- Carries 96-well PCR plates under a sprung roller. The plate lies on a separate drilled insert, 113 x 72 x 10 mm, which users lift out with their fingers for cleaning.
- Datum: top of the carriage plate, at its centre.
- Two 4 mm dowels stand 4 mm proud at ±45 mm on the centreline. M4 threads lie at ±66 mm along and ±31 mm across, with a fifth at -66 mm on the centreline.
- The insert's top must lie at 25 mm. The roller's lowest line is at 25.3 mm.
- Wells stand on a 9 mm grid, 12 x 8, and reach up to 19 mm below the insert's top.
- Plate skirts measure 127.76 x 85.48 mm outside and hang around the carrier.
- Cam followers run alongside, from 38.5 mm off the centreline.
- Roller load up to 170 N. Spills and wiping. 600 a year.

The plate's skirt has to hang free, so the upper part is a block of 119 x 76 mm, more than 4 mm inside the footprint on every side. Its 76 mm width also clears the followers by 0.5 mm. A 5 mm thick foot, 145 mm long, reaches out at both ends for the five screws. A round hole and a slot fit the dowels, so their spacing need not be exact.

The pocket is 113.8 x 72.8 mm and 10 mm deep, leaving walls of 2.6 and 1.6 mm. Under it, 6 mm bores go 9.5 mm deeper, which gives the well tips 19.5 mm. The floor between the bores carries the insert, and with it the roller's load.

A notch in each side, 27 mm wide at the top, goes 7.5 mm below the insert. Behind it four bores merge into a slot, so a fingertip reaches about 7 mm under the edge.

It is milled from 6061 and anodised.

The part in build123d (millimetres):

```python
"""Carrier. A frame inside the plate's skirt. 96-well PCR plates of every skirt lie on the insert, located by their wells."""

from math import sqrt
from build123d import *

DOWEL_X = 45
DOWEL_D = 4
DOWEL_HOLE = 4.1
DOWEL_SLOT = 7
DOWEL_DEEP = 4.5
CARRIER_L = 119
CARRIER_W = 76
CARRIER_H = 25
CARRIER_R = 6
CARRIER_EDGE = 0.5
CARRIER_FOOT_L, CARRIER_FOOT_T, CARRIER_FOOT_R, CARRIER_BOLT = 145, 5, 4, (66, 31)
CARRIER_FOOT_EDGE, CARRIER_FOOT_PLAIN = 0.4, 126  # the foot's edge is broken at both ends, as far as a cutter clears the block
CARRIER_WALL, CARRIER_POCKET_R = (2.6, 1.6), 3.2  # ends, sides
NOTCH_TOP, NOTCH_FLOOR, NOTCH_H, NOTCH_DEEP, NOTCH_R, NOTCH_EDGE = 27, 18, 17.5, 6, 2.6, 0.8
WELL_PITCH, WELL_COLUMNS, WELL_ROWS = 9, 12, 8  # ANSI/SLAS 4 well grid
WELL_INSERT_T = 10
TIP_D, TIP_DEEP, GRIP_WELLS = 6, 9.5, 4  # room for the tips of 0.2 ml wells; behind each notch four holes are one slot
CLEAR = {3: 3.4, 4: 4.5}
UP, DOWN = (Align.CENTER, Align.CENTER, Align.MIN), (Align.CENTER, Align.CENTER, Align.MAX)


def both(x, y):
    return [(x, -y), (x, y)]


def four(x, y, centre=0):
    return both(centre - x, y) + both(centre + x, y)


def on(z, points, turn=(0, 0, 0)):
    return [Location((x, y, z), turn) for x, y in points]


def box(x0, x1, y0, y1, r=0):
    """The corners (x, y, radius) of a rectangle."""
    return [(x0, y0, r), (x1, y0, r), (x1, y1, r), (x0, y1, r)]


def centred(length, width, r=0, x=0, y=0):
    return box(x - length / 2, x + length / 2, y - width / 2, y + width / 2, r)


def mirrored(half):
    """The corners of an outline from those of its +x half."""
    return half + [(-x, y, r) for x, y, r in reversed(half)]


def outline(corners):
    """Adds a polygon with rounded corners to the sketch at hand."""
    with BuildSketch(mode=Mode.PRIVATE) as shape:
        Polygon(*[c[:2] for c in corners], align=None)
        for x, y, r in corners:
            if r:
                fillet(shape.vertices().sort_by_distance((x, y, 0))[0], r)
    add(shape.sketch)


def bore(d, depth):
    """A flat-bottomed hole down from each location at hand."""
    Cylinder(d / 2, depth, align=DOWN, mode=Mode.SUBTRACT)


WELLS = [((i - (WELL_COLUMNS - 1) / 2) * WELL_PITCH, (j - (WELL_ROWS - 1) / 2) * WELL_PITCH) for j in range(WELL_ROWS) for i in range(WELL_COLUMNS)]
DOWELS = [(-DOWEL_X, 0), (DOWEL_X, 0)]
DOWEL_SLOT_OUTLINE = centred(DOWEL_SLOT, DOWEL_HOLE, DOWEL_D / 2, DOWEL_X)
CARRIER_BOLTS = four(*CARRIER_BOLT) + [(-CARRIER_BOLT[0], 0)]
POCKET_SIZE = (CARRIER_L - 2 * CARRIER_WALL[0], CARRIER_W - 2 * CARRIER_WALL[1])
GRIP_SLOTS, GRIP_L = both(0, (WELL_ROWS - 1) * WELL_PITCH / 2), (GRIP_WELLS - 1) * WELL_PITCH


def notch_outline(grow=0, over=4):
    """The finger notch in a side face, grown outward and run on past the top."""
    lean = (NOTCH_TOP - NOTCH_FLOOR) / 2 / NOTCH_H
    half = lambda z: NOTCH_TOP / 2 - (CARRIER_H - z) * lean + grow * sqrt(1 + lean ** 2)
    floor, top = CARRIER_H - NOTCH_H - grow, CARRIER_H + over
    return mirrored([(half(floor), floor, NOTCH_R + grow), (half(top), top, 0)])


def dowel_seats():
    """A hole and a slot in a carrier's underside, which slip over the dowels."""
    with BuildPart() as seats:
        with BuildSketch():
            outline(DOWEL_SLOT_OUTLINE)
            with Locations(DOWELS[0]):
                Circle(DOWEL_HOLE / 2)
        extrude(amount=DOWEL_DEEP)
        with Locations(DOWELS[0]):
            Cylinder(DOWEL_HOLE / 2 - 0.1, DOWEL_DEEP + 0.6, align=UP)
    return seats.part


with BuildPart() as carrier:
    with BuildSketch():
        RectangleRounded(CARRIER_FOOT_L, CARRIER_W, CARRIER_FOOT_R)
    extrude(amount=CARRIER_FOOT_T)
    chamfer(carrier.edges().group_by(Axis.Z)[-1], CARRIER_FOOT_EDGE)
    Box(CARRIER_FOOT_PLAIN, CARRIER_W, CARRIER_FOOT_T, align=UP)
    with BuildSketch():
        RectangleRounded(CARRIER_L, CARRIER_W, CARRIER_R)
    extrude(amount=CARRIER_H)
    chamfer(carrier.edges().group_by(Axis.Z)[-1], CARRIER_EDGE)
    with BuildSketch(Plane.XY.offset(CARRIER_H)):
        RectangleRounded(*POCKET_SIZE, CARRIER_POCKET_R)
    extrude(amount=-WELL_INSERT_T, mode=Mode.SUBTRACT)
    with Locations(*on(CARRIER_H - WELL_INSERT_T, WELLS)):
        bore(TIP_D, TIP_DEEP)
    with BuildSketch(Plane.XY.offset(CARRIER_H - WELL_INSERT_T)):
        with Locations(*GRIP_SLOTS):
            SlotCenterToCenter(GRIP_L, TIP_D)
    extrude(amount=-TIP_DEEP, mode=Mode.SUBTRACT)
    for normal in (-1, 1):  # finger notches, which reach under the insert
        face = Plane(origin=(0, normal * CARRIER_W / 2, 0), x_dir=(-normal, 0, 0), z_dir=(0, normal, 0))
        with BuildSketch(face):
            outline(notch_outline())
        extrude(amount=-NOTCH_DEEP, mode=Mode.SUBTRACT)
        with BuildSketch(face):
            outline(notch_outline(NOTCH_EDGE))
        with BuildSketch(face.offset(-NOTCH_EDGE)):
            outline(notch_outline())
        loft(ruled=True, mode=Mode.SUBTRACT)
    with Locations(*on(CARRIER_FOOT_T, CARRIER_BOLTS)):
        bore(CLEAR[4], CARRIER_FOOT_T)
    add(dowel_seats(), mode=Mode.SUBTRACT)

result = carrier.part
```
